One post a year is needed at the back of a field robot. It carries the gearmotor that raises a weeding roller, and the motor's cable.

Heights are from the ground.
- Two 20 mm cross bars hold it: one in front, with an M5 bolt at 140, and one behind, with an M5 bolt at 367. Their facing sides are 48 mm apart.
- The motor's bracket has its foot on the post's front face, with M5 bolts at 490 and 520. It passes the post's left side 22 mm from the centreline, with an inner bend radius of 3 mm.
- A 12 mm square cable mount sticks to the right side at 578.
- If the lift jams, the motor's crank is pushed up with 265 N, 41 mm left of the centreline and 22 mm behind it.
- Low cost; damp air and sun.

The post has to fill a 48 mm gap between the bars. Solid aluminium of that size would weigh over 2 kg, and a slim profile would need packers. A planed spruce lath, 48 x 38 mm, fills the gap for very little money and weighs about 0.4 kg. The 38 mm width keeps its corner clear of the bracket's bend.

Strength is no problem. 265 N at 41 mm sideways and 22 mm backward makes 10.9 and 5.8 N m, which together stress the wood by less than 2 MPa.

Crushing under the bolts matters more, so all four 5.5 mm holes go right through from front to back and leave room for 25 mm washers. At 1.2 kN of bolt force those press with 2.6 MPa. The bolts can be drawn up when the wood shrinks.

The post runs from 125 to 588 mm, just past the cable mount.

The model, in CadQuery:

```python
"""Lift post."""

import cadquery as cq

CLEAR = {3: 3.4, 4: 4.5, 5: 5.5, 6: 6.6}  # ISO 273
TAIL_BAR = (-404, 140)
POST_BAR = (-472, 367)
POST_ENDS = (125, 588)
POST_SIZE = (48, 38)
LIFT_BOLT_Z = (490, 520)

post = (
    cq.Workplane("XY", origin=(0, 0, POST_ENDS[0]))
    .rect(*POST_SIZE)
    .extrude(POST_ENDS[1] - POST_ENDS[0])
)
bolt_holes = (
    cq.Workplane("YZ")
    .pushPoints([(0, z) for z in (TAIL_BAR[1], POST_BAR[1], *LIFT_BOLT_Z)])
    .circle(CLEAR[5] / 2)
    .extrude(POST_SIZE[0], both=True)
)

result = post.cut(bolt_holes)
```
